Heights are from the neck's end face, outward positive.
- Connects a 6.35 mm gas tube to the aluminium neck of a purifier trap and holds a filter disc, 6.35 x 3 mm with a crushable rim, on the inner side.
- Neck: 7/16-20 UNF from -2.4 to -18; gland 12.45 mm at 0, narrowing 12° a side to -2.4; O-ring 8.92 x 1.83.
- A dirt ring, 17.5 x 14.5 x 1.6 mm, lies on the neck face, to be nipped 0.1 mm.
- Tube side: mouth at +20.5; socket 6.5 mm down to +12.6; ferrule seat 20° a side from 8.3 mm at the mouth; 45° entry chamfer from 8.9 mm for a plug.
- Bought nut, 7/16-20 UNF; pulled up, it reaches down to +13.3.
- Torque: 15 N m into the neck, 10 N m on the nut.
- Dry inert gas or hydrogen, 17.2 bar; 8,000 a year.

Dry, non-corrosive gas allows brass C360, which turns quickly from hexagon bar. The bar is 11/16 in, since 5/8 in is too small for the 17 mm collar that nips the dirt ring.

The land, 14.6 mm across and 1.5 mm high, seats on the neck. At 15 N m it presses with about 6.8 kN on 46 mm², or 148 MPa, so the soft ring carries no preload. Behind it a 9.25 mm groove holds the O-ring and squeezes it 23%. With the 4.8 mm gas bore, 49 mm² of brass is left there, at 137 MPa. That leaves little for overtightening, so a torque wrench is used.

The stud ends at -17.5 and engages about 14 mm of thread. Its end is bored 6.25 mm for the disc, a 0.1 mm press fit against a 0.7 mm shoulder.

The hexagon stops at +11, so the nut stays 2.3 mm clear. Seat, socket and nut thread are cut in one chucking to stay concentric.

The part in build123d (millimetres):

```python
"""End fitting. z = 0 bears on the dirt ring, 1.5 mm outward of the neck's end face; the shank points into the body, the nose takes the tube."""

from math import radians, tan
from build123d import *

EDGE = 0.3
PORT_D = 11.11
PORT_PITCH = 1.27
GLAND_L = 2.4
SHANK_L, SHANK_ROOT = 19, 9.25  # a long stud, for aluminium
FITTING_AF, HEX_L, HEX_BEVEL = 17.46, 6.5, 30  # 11/16 in hexagon
COLLAR_D, COLLAR_L = 17, 3
LAND_D, LAND_L = 14.6, 1.5  # seats on the neck, metal to metal at 15 N m, and shuts the O-ring in
FRIT_T = 3
FRIT_SEAT_D = 6.25
NOSE_D, NOSE_PITCH, NOSE_L = 11.11, 1.27, 9.5
NOSE_ROOT, NOSE_RELIEF = 9.4, 2.6
SOCKET_D, SOCKET_L, BORE_D = 6.5, 7.9, 4.8
SEAT_D, SEAT_ANGLE = 8.3, 20
ENTRY_D = 8.9  # a 45 degree chamfer, on which the plug seals without wedging or marking the seat
HEX_END = COLLAR_L + HEX_L
MOUTH = HEX_END + NOSE_L
BEVEL_SLOPE, SEAT_SLOPE = tan(radians(HEX_BEVEL)), tan(radians(SEAT_ANGLE))
SEAT_L = (SEAT_D - SOCKET_D) / 2 / SEAT_SLOPE
UP = (Align.CENTER, Align.CENTER, Align.MIN)
DOWN = (Align.CENTER, Align.CENTER, Align.MAX)


def hexagon(flats, face_d, start, end):
    """A spanner hexagon whose corners are bevelled from face_d outward at both ends."""
    face, over = face_d / 2, 0.6 * flats
    drop = (over - face) * BEVEL_SLOPE
    with BuildPart() as form:
        with BuildSketch(Plane.XY.offset(start)):
            RegularPolygon(flats / 2, 6, major_radius=False)
        extrude(amount=end - start)
        with BuildSketch(Plane.XZ):
            Polygon((0, start), (face, start), (over, start + drop), (over, end - drop), (face, end), (0, end), align=None)
        revolve(axis=Axis.Z, mode=Mode.INTERSECT)
    return form.part


with BuildPart() as fitting:
    Cylinder(PORT_D / 2, SHANK_L, align=DOWN)
    chamfer(fitting.edges().sort_by(Axis.Z)[0], (PORT_D - SHANK_ROOT) / 2)
    Cylinder(LAND_D / 2, LAND_L, align=DOWN)
    Cylinder(NOSE_D / 2, MOUTH, align=UP)
    chamfer(fitting.edges().sort_by(Axis.Z)[-1], (NOSE_D - NOSE_ROOT) / 2)
    Cylinder(COLLAR_D / 2, COLLAR_L, align=UP)
    add(hexagon(FITTING_AF, COLLAR_D, COLLAR_L, HEX_END))
    with BuildSketch(Plane.XZ):  # thread reliefs; the stud's takes the O-ring
        with Locations((SHANK_ROOT / 2, -LAND_L)):
            Rectangle(PORT_PITCH, GLAND_L, align=(Align.MIN, Align.MAX))
        with Locations((NOSE_ROOT / 2, HEX_END)):
            Rectangle(NOSE_PITCH, NOSE_RELIEF, align=Align.MIN)
    revolve(axis=Axis.Z, mode=Mode.SUBTRACT)
    with Locations((0, 0, MOUTH)):  # gas bore, tube socket, entry chamfer and cone seat
        Hole(BORE_D / 2)
        CounterSinkHole(SOCKET_D / 2, ENTRY_D / 2, SOCKET_L, counter_sink_angle=90)
        Cone(SOCKET_D / 2, SEAT_D / 2, SEAT_L, align=DOWN, mode=Mode.SUBTRACT)
    with Locations(Pos(Z=-SHANK_L) * Rot(X=180)):  # frit seat
        CounterSinkHole(FRIT_SEAT_D / 2, FRIT_SEAT_D / 2 + EDGE, FRIT_T, counter_sink_angle=90)

result = fitting.part
```
